Inside a pipe crawler a 6 mm pitch roller chain runs past a motor, and this part must keep both strands off it at a chain speed of 4.2 m/min, in grease. Heights are from the line between the sprocket centres, x forward from mid wheelbase, and depths from the flat plate it is screwed to. The strands run at ±17.3 mm with side plates 5 mm high, and their pins span depths of 0.8 to 8.2 mm; the 26 mm motor lies along x from -36 to 58 with its axis 16.5 mm deep. The plate has M3 threads at x -46, heights ±6, and the space ends at a bracket at x 58 and a chain tensioner at x -63, which lifts the lower strand by up to 18 mm. Sixty a year are needed.

The chain slides on this part, so it is acetal, which runs quietly on steel. It is milled from 8 mm sheet, thick enough to lie under the full width of the chain's side plates.

It has the form of a hairpin. A round nose of 14.6 mm radius sits behind the motor, and two prongs 4.6 mm thick run forward over and under it to x 56. Their outer faces lie 0.2 mm inside the side plates, so the upper strand is caught before it sags. The lower one would sag away from the motor, but the tensioner lifts it, and the round nose and the lower prong hold it down.

The slot between the prongs is 20 mm high. At the guide's outer face, 8.5 mm from the motor's axis, the motor is 2 x √(13² - 8.5²) = 19.7 mm high, so it just passes.

Both screws go through the solid nose. Their heads are sunk 2.3 mm, below the face and away from the chain.

The model, in build123d:

```python
"""Chain guide. Lies against the plate, inside the chain, with a prong over and under the motor. x is forward, y is height and z is depth from the plate."""

import math
from collections import namedtuple
from build123d import *

AXLE_X = 105  # half the wheelbase
CLEAR = {2: 2.4, 2.5: 2.9, 3: 3.4, 4: 4.5, 5: 5.5}
Bearing = namedtuple("Bearing", "bore outside width inner_ring shoulder")
PINION_BEARING = Bearing(10, 22, 6, 13.8, 19)  # 6900
CHAIN_PITCH = 6
SPROCKET_TEETH = 18
CHAIN_H = 5
SPROCKET_R = CHAIN_PITCH / 2 / math.sin(math.pi / SPROCKET_TEETH)
PINION_BACK = 24
COLLAR_L = 6
BLOCK_X = AXLE_X - PINION_BACK - 2 * PINION_BEARING.width - COLLAR_L  # rear face of the block ahead of the bracket
BRACKET_T = 5
MOTOR_X = BLOCK_X - BRACKET_T
GEARHEAD_L = 40
MOTOR_L = 42
ENCODER_L = 12
GUIDE_X, GUIDE_T, GUIDE_SLOT, GUIDE_PLAY = -42, 8, 20, 0.2  # a hairpin inside each chain keeps both strands off the motor
GUIDE_R = SPROCKET_R - CHAIN_H / 2 - GUIDE_PLAY
GUIDE_HOLES = [(GUIDE_X - 4, up * 6) for up in (1, -1)]  # x, and height from the line between the sprocket centres
HEAD_WELL = 6.2
GUIDE_SUNK = 2.3
TOP = (0, 0, 1)


def guide_outline():
    end, fork = MOTOR_X - 2, MOTOR_X - GEARHEAD_L - MOTOR_L - ENCODER_L - 2
    with BuildSketch() as outline:
        with Locations((GUIDE_X, 0)):
            Circle(GUIDE_R)
            Rectangle(end - GUIDE_X, 2 * GUIDE_R, align=(Align.MIN, Align.CENTER))
        with Locations((fork, 0)):
            RectangleRounded(2 * (end - fork), GUIDE_SLOT, 3.5, align=(Align.MIN, Align.CENTER), mode=Mode.SUBTRACT)
        fillet(outline.vertices().group_by(Axis.X)[-1], 2)
    return outline.sketch


with BuildPart() as guide:
    extrude(guide_outline(), GUIDE_T, dir=TOP)
    with Locations(*[(x, y, GUIDE_T) for x, y in GUIDE_HOLES]):
        CounterBoreHole(CLEAR[3] / 2, HEAD_WELL / 2, GUIDE_SUNK)

result = guide.part
```
